Under a mower's deck a belt runs from the engine to an alternator, just above the blade. Keep clippings and stones out of it.

Datum: the engine's shaft and the deck's underside.
- The belt's middle is 21 mm below the underside.
- Engine pulley 119 mm across, alternator pulley 78, both 20 high. The alternator's shaft is 225 mm behind and slides 10 back and 16 forward.
- The deck's rear wall is round, 282 mm inside radius.
- The blade's hub passes down through the guard: 44 mm across, with an 82 mm flange below. The guard must come off with the hub in place.
- Engine bolt heads: one 101 mm ahead, two 51 behind and 88 to each side.
- Alternator bolt heads: 80 mm to each side of its shaft, 18 across. They slide with it.
- M6 nuts in the deck: 160 behind and 100 ahead, 80 to each side.
- The blade's wings turn 75 mm below the underside.
- 300 a year.

A shallow pan closes the belt in from below and from three sides, and the deck's round wall can close the fourth. I laser cut it from 1.5 mm sheet steel and fold up the two sides and the front.

The pan is 132 mm wide, which leaves 5 mm beside the engine's pulley and, outside, 5 to the alternator's bolt heads. Its floor lies 35 mm below the deck, 3 under the pulleys and about 39 above the blade's wings. The walls stop 0.4 mm short of the deck, so the bolted ears seat first. The tail is cut to an arc, 1.5 mm inside the deck's wall.

The front reaches 135 mm ahead of the shaft and takes in the front engine bolt. Four ears, 40 mm long, fold outward at the M6 nuts and stay clear of the two rear engine bolts.

An 85 mm hole lets the guard drop over the hub's 82 mm flange. The larger pulley above covers that hole.

The model, in FreeCAD:

```python
"""Belt guard. A pan round belt and pulleys. Its walls rise to just under the deck, the deck's round wall closes its tail, and the engine's pulley covers the hole that passes the blade hub.
X is forward, Z up. The engine's shaft is at x = 410, y = 0, and the deck's underside at z = 246.96."""

from math import sqrt
import FreeCAD as App
import Part
from FreeCAD import Vector

SIDES = (-1, 1)
SKIN = 1.52
SHEET = 1.9
WALL = 3.04
PLATE = 4.76
BEND_R = {SKIN: 2, SHEET: 2, WALL: 3.5, PLATE: 5.5}  # inside radius for each gauge
CLEAR = {3: 3.4, 4: 4.5, 5: 5.5, 6: 6.6, 8: 9, 10: 11, 12: 13.5}  # clearance holes
BLADE_X = 410
DECK_Z = 250
DECK_R = 282
BLADE_FLANGE_D = 82
GUARD_FRONT_X, GUARD_Y, GUARD_Z, GUARD_EAR, GUARD_BOLT_XS, GUARD_PLAY = 545, 66, 211.5, (40, 24), (250, 510), 1.5
GUARD_BOLTS = [(x, side * (GUARD_Y + GUARD_EAR[1] - 10)) for x in GUARD_BOLT_XS for side in SIDES]
UP = Vector(0, 0, 1)


def flange(a, b, rim, out, t):
    """A bend and an upright wall along the floor's edge from a to b.
    rim: the further corners of the wall's outer face; out: the way that face looks."""
    r = BEND_R[t]
    section = Part.Face(Part.makePolygon([a, b, b + UP * t, a + UP * t, a]))
    bend = section.revolve(a + UP * (r + t), (b - a).normalize(), 90)
    a, b = [p + (out + UP) * (r + t) for p in (a, b)]
    wall = Part.Face(Part.makePolygon([a, rim[0], rim[1], b, a])).extrude(out * -t)
    return [bend, wall]


def ear(x, y, z, end_y, t):
    """A folded ear: its upright's outer face is at y, its flat's lower face at z."""
    r = BEND_R[t]
    x0 = x - GUARD_EAR[0] / 2
    cy, cz = y + r, z - r  # centre of the bend
    k = sqrt(0.5)

    def at(py, pz):
        return Vector(x0, py, pz)

    def arc(radius):
        return Part.Arc(at(cy - radius, cz), at(cy - radius * k, cz + radius * k), at(cy, cz + radius)).toShape()

    section = Part.Wire([
        Part.makeLine(at(y, z - 4), at(y, cz)),
        arc(r),
        Part.makeLine(at(cy, z), at(end_y, z)),
        Part.makeLine(at(end_y, z), at(end_y, z + t)),
        Part.makeLine(at(end_y, z + t), at(cy, z + t)),
        arc(r + t),
        Part.makeLine(at(y - t, cz), at(y - t, z - 4)),
        Part.makeLine(at(y - t, z - 4), at(y, z - 4)),
    ])
    return Part.Face(section).extrude(Vector(GUARD_EAR[0], 0, 0))


under, r = DECK_Z - WALL, DECK_R - GUARD_PLAY
tail, ear_z, ear_y = BLADE_X - sqrt(r ** 2 - GUARD_Y ** 2), under - SKIN, GUARD_Y + GUARD_EAR[1]
top_z = under - 0.4
setback = BEND_R[SKIN] + SKIN
flat_x, flat_y = GUARD_FRONT_X - setback, GUARD_Y - setback
gap = SKIN + 0.3  # corner seams

# Floor, with its round tail
arc_x = BLADE_X - sqrt(r ** 2 - flat_y ** 2)
corners = [Vector(arc_x, -flat_y, GUARD_Z), Vector(flat_x, -flat_y, GUARD_Z),
           Vector(flat_x, flat_y, GUARD_Z), Vector(arc_x, flat_y, GUARD_Z)]
edges = [Part.makeLine(p, q) for p, q in zip(corners, corners[1:])]
edges.append(Part.Arc(corners[3], Vector(BLADE_X - r, 0, GUARD_Z), corners[0]).toShape())
floor = Part.Face(Part.Wire(edges)).extrude(UP * SKIN)

# Walls
side_wall = flange(
    Vector(tail, flat_y, GUARD_Z), Vector(flat_x - gap / 2, flat_y, GUARD_Z),
    [Vector(tail, GUARD_Y, top_z), Vector(GUARD_FRONT_X - gap, GUARD_Y, top_z)],
    Vector(0, 1, 0), SKIN)
front_wall = flange(
    Vector(flat_x, flat_y - gap / 2, GUARD_Z), Vector(flat_x, -flat_y + gap / 2, GUARD_Z),
    [Vector(GUARD_FRONT_X, GUARD_Y - gap, top_z), Vector(GUARD_FRONT_X, -GUARD_Y + gap, top_z)],
    Vector(1, 0, 0), SKIN)
other_wall = [s.mirror(Vector(0, 0, 0), Vector(0, 1, 0)) for s in side_wall]
guard = floor.multiFuse(side_wall + front_wall + other_wall).removeSplitter()

# Ears
relief_x = GUARD_EAR[0] + 2 * SKIN
ears = []
for x in GUARD_BOLT_XS:
    guard = guard.cut(Part.makeBox(relief_x, 2 * ear_y, 2 * WALL, Vector(x - relief_x / 2, -ear_y, ear_z - 4)))  # bend reliefs
    one = ear(x, GUARD_Y, ear_z, ear_y, SKIN)
    ears += [one, one.mirror(Vector(0, 0, 0), Vector(0, 1, 0))]
guard = guard.multiFuse(ears).removeSplitter()

# Holes
holes = [Part.makeCylinder(BLADE_FLANGE_D / 2 + GUARD_PLAY, SKIN + 2, Vector(BLADE_X, 0, GUARD_Z - 1))]
holes += [Part.makeCylinder(CLEAR[6] / 2, SKIN + 2, Vector(x, y, ear_z - 1)) for x, y in GUARD_BOLTS]
for hole in holes:
    guard = guard.cut(hole)

result = guard.removeSplitter()
Part.show(result)
```
